- Closes the gearbox of a floor robot's roller unit, and carries one of the two hinge pivots on which the unit floats 7°.
- Datum: roller axis; x to the motor, z outboard.
- Case rim at z 11.4, outline wrapped round circles of radius 15.3 at x 0, 19.6 at x 18 and 14.6 at x 39.6. Screws of 2.2 mm at (18, 23.5) and (41, -18).
- Gear pin, 3 mm, at x 18, ends at z 12.4 and needs support. Its gear ends at z 10.85 and needs an end stop.
- Motor shaft ends at z 11.
- Hinge saddle in the chassis: 6.4 mm bore at (54.6, -0.9), reached from z 17.2.
- Pivot load 10 N, with the roller stalled.
- Household dust; 300,000 a year.

The hinge lies 15 mm beyond the motor's axis, right on the gearbox's outline, so the lid grows a small ear to carry it. That saves a bracket and ties the pivot to the gear case directly.

It is a flat plate, 1.6 mm thick, on the rim's outline less 0.1 mm. PC-ABS, injection moulded, gives stiffness and a pivot that doesn't chip. The mould parts at the inner face.

The pivot is a 6 mm pin from z 17.2 to 19.8 on an 8.4 mm root. A 3 mm hole runs right through it, so there is no thick lump to sink. The plate beside its root is the weak section: 10 N acts 6.3 mm from the plate's middle, and 63 × 6 / (19 × 1.6²) = 8 MPa, which is still low.

Inside, a 0.4 mm pad round the gear pin's hole leaves 0.15 mm between lid and gear. The hole steadies the pin's free end.

The part in CadQuery (millimetres):

```python
"""Gear case lid. Closes the gear case, and carries the roller unit's left hinge pin."""

from math import acos, atan2, cos, degrees, hypot, radians, sin
import cadquery as cq


def step(start, length, angle):
    return start[0] + length * cos(radians(angle)), start[1] + length * sin(radians(angle))


CASE_WALL = 1.6
DRAFT = 1
SMALL_BOSS = 4.8
SMALL_CLEAR = 2.4
ROLLER_PINION, CLUSTER, CLUSTER_PINION, ROLLER_GEAR = (0.6, 16), (0.6, 56), (0.8, 14), (0.8, 31)


def centres(a, b):
    return a[0] * (a[1] + b[1]) / 2


PIVOT_Z = 44
ROLLER_Y = -31
ROLLER_Z = 20
HOUSING_X = (-95.5, 84)
FLOAT_Y = 18
FLOAT_PIN = 6
CASE_SLOPE = 27
CASE_DEPTH = 11.4
CASE_SCREWS = [(18, 23.5), (41, -18)]
CLUSTER_AT = centres(CLUSTER_PINION, ROLLER_GEAR)
ROLLER_MOTOR_AT = CLUSTER_AT + centres(ROLLER_PINION, CLUSTER)


def level(z):
    return cq.Workplane("XY", origin=(0, 0, z))


def belt(circles, grow=0):
    """The outline of a belt round circles (x, y, r), taken anticlockwise."""
    circles = [(x, y, r + grow) for x, y, r in circles]
    pairs = list(zip(circles, [*circles[1:], circles[0]]))
    normals = [degrees(atan2(b[1] - a[1], b[0] - a[0]) - acos((a[2] - b[2]) / hypot(b[0] - a[0], b[1] - a[1]))) for a, b in pairs]
    outline = level(CASE_DEPTH).moveTo(*step(circles[0], circles[0][2], normals[-1]))
    for k, (a, b) in enumerate(pairs):
        sweep = (normals[k] - normals[k - 1]) % 360
        outline = outline.threePointArc(
            step(a, a[2], normals[k - 1] + sweep / 2), step(a, a[2], normals[k])
        ).lineTo(*step(b, b[2], normals[k]))
    return outline.close()


def ears(spots, d, toward):
    """Tabs that reach from screw places in to a housing's wall."""
    return [belt([(x, y, d / 2), (*step((x, y), 3, degrees(atan2(v - y, u - x))), d / 2)]) for (x, y), (u, v) in zip(spots, toward)]


CASE_PLANE = cq.Plane(origin=(HOUSING_X[1], ROLLER_Y, ROLLER_Z), xDir=(0, *step((0, 0), 1, CASE_SLOPE)), normal=(1, 0, 0))
CASE_CIRCLES = [(0, 0, 15.3), (CLUSTER_AT, 0, 19.6), (ROLLER_MOTOR_AT, 0, 14.6), (CLUSTER_AT, 0, 19.6)]


def case_ears():
    return ears(CASE_SCREWS, SMALL_BOSS + 0.4, [(x, 0) for x, _ in CASE_SCREWS])


pin = CASE_PLANE.toLocalCoords(cq.Vector(0, FLOAT_Y, PIVOT_Z)).toTuple()[:2]
top, x1 = CASE_DEPTH + CASE_WALL, HOUSING_X[1]
shoulder, tip = 101.2 - x1, 103.8 - x1

part = belt(CASE_CIRCLES, -0.1).extrude(CASE_WALL)
for outline in [*case_ears(), belt([(*pin, 4.4), (ROLLER_MOTOR_AT, 0, 12)])]:
    part = part.union(outline.extrude(CASE_WALL))

part = (
    part
    .union(level(top).moveTo(*pin).circle(8.4 / 2).extrude(shoulder - top, taper=DRAFT))
    .union(level(shoulder).moveTo(*pin).circle(FLOAT_PIN / 2).extrude(tip - shoulder))
    .union(level(CASE_DEPTH).moveTo(CLUSTER_AT, 0).circle(6 / 2).extrude(-0.4))
)

for d, spots in [(3.06, [(CLUSTER_AT, 0)]), (SMALL_CLEAR, CASE_SCREWS), (3, [pin])]:
    part = part.cut(level(CASE_DEPTH - 1).pushPoints(spots).circle(d / 2).extrude(tip - CASE_DEPTH + 1))

result = part
```
